The robot's dark face window: glowing eyes must show through it, and everything behind must disappear when they are off. It is the first thing a buyer sees, so no marks or sinks.

Datum: desk centre, z up, face to −y, mm. The outside continues the head's skin: 93.5 wide, 77.5 deep, z 38.5 to 119, widest at z 73, in cubic quarter curves with handles 0.635 of the half-axes (0.665 across the crown). The opening's edge is a smooth closed curve on the plane y −20, thrown onto the skin from (0, 20, 81). Its points (x, z), mirrored in x: (0,133) (13.5,131.5) (27.5,126) (37.5,118.5) (44,108.5) (44.3,99) (40,89) (36.6,79) (37.2,69) (34.5,60) (26,53.8) (16.5,57.3) (8,62.7) (0,65.2).

A black backing, screwed to the head from behind, will follow your inner face and can carry this part. Parcel drops of 1 m; 100,000 a year.

Gloss shows every change of thickness, so the window is one even shell, 1.2 mm thick, with no boss, rib or hole behind it. Clear adhesive film joins it to the backing, which does the holding.

I choose smoked polycarbonate. It is clear enough for the eyes, dark enough to hide the backing, and tougher in a drop than acrylic. Injection moulding between polished faces gives both curved surfaces directly.

The outline is the opening's edge at 0.993 of its size. That leaves a gap of about 0.2 mm at the sides, about 0.7 mm at the gate's flat, but only about 0.1 mm along the lower edge between its middle and the cheeks. The window drops in and looks flush as drawn, yet mouldings can stray by 0.1 mm, so it may rub on that stretch: take another 0.05 mm off the window's edge there before the mould is cut.

Under the cheeks the edge is cut to a small flat at z = 51.15 mm. The gate sits there, and its trimmed stub faces down, out of sight.

The part in build123d (millimetres):

```python
"""Visor. One unbroken smoked window of even thickness, with nothing behind it that could sink."""

from functools import cache
from build123d import *

HEAD_W, HEAD_D = 93.5, 77.5
HEAD_TOP, HEAD_BELLY, HEAD_BOTTOM = 119, 73, 38.5
HEAD_FULL, CROWN_FULL = 0.635, 0.665
VISOR_APEX, VISOR_PLANE = (0, 20, 81), -20
VISOR_EDGE = [(0, 133), (13.5, 131.5), (27.5, 126), (37.5, 118.5), (44, 108.5), (44.3, 99), (40, 89), (36.6, 79),
              (37.2, 69), (34.5, 60), (26, 53.8), (16.5, 57.3), (8, 62.7), (0, 65.2)]
VISOR_T = 1.2
VISOR_FIT = 0.993
GATE_LAND_Z = 51.15


def quarter(a, b, full):
    return [(0, b), (full * a, b), (a, full * b), (a, 0)]


def head_heights(depth):
    return (HEAD_TOP - depth - HEAD_BELLY, CROWN_FULL), (HEAD_BOTTOM + depth - HEAD_BELLY, HEAD_FULL)


def head_outline(depth):
    """The head's section on its seam, depth under the skin."""
    quarters = [quarter(hand * (HEAD_W / 2 - depth), high, full) for high, full in head_heights(depth) for hand in (-1, 1)]
    return Face(Wire([Edge.make_bezier(*[(x, 0, HEAD_BELLY + z) for x, z in points]) for points in quarters]))


@cache
def dome(depth, side):
    """Half of the head, depth under the skin, in four smooth patches: side -1 is the front, 1 the back."""
    half_w, half_d, patches = HEAD_W / 2 - depth, HEAD_D / 2 - depth, []
    for high, full in head_heights(depth):
        section = zip(quarter(high, side * half_d, HEAD_FULL), (HEAD_FULL, HEAD_FULL, full, full))
        net = [[(half_w * u, y * s, HEAD_BELLY + z * s) for u, s in quarter(1, 1, k)] for (z, y), k in section]
        patches += [Face.make_bezier_surface([[(hand * x, y, z) for x, y, z in row] for row in net]) for hand in (-1, 1)]
    return Solid(Shell([*patches, head_outline(depth)])).fix()


@cache
def visor_cone(size):
    """The rays through the visor's edge, drawn at a share of its size."""
    apex, points = Vector(VISOR_APEX), VISOR_EDGE + [(-x, z) for x, z in VISOR_EDGE[-2:0:-1]]
    rays = [Vector(x * size, VISOR_PLANE - apex.Y, (z - apex.Z) * size) for x, z in points[8:] + points[:8]]
    return Solid.make_loft([Wire([Edge.make_spline([apex + ray * t for ray in rays], periodic=True)]) for t in (0.52, 1.6)], ruled=True)


def face_plate(depth, land):
    """What lies within the visor's edge, from a depth under the skin inward."""
    with BuildPart() as plate:
        add(dome(depth, -1))
        add(visor_cone(VISOR_FIT), mode=Mode.INTERSECT)
        split(bisect_by=Plane.XY.offset(land))
    return plate.part


with BuildPart() as visor:
    add(face_plate(0, GATE_LAND_Z))
    add(dome(VISOR_T, -1), mode=Mode.SUBTRACT)

result = visor.part
```
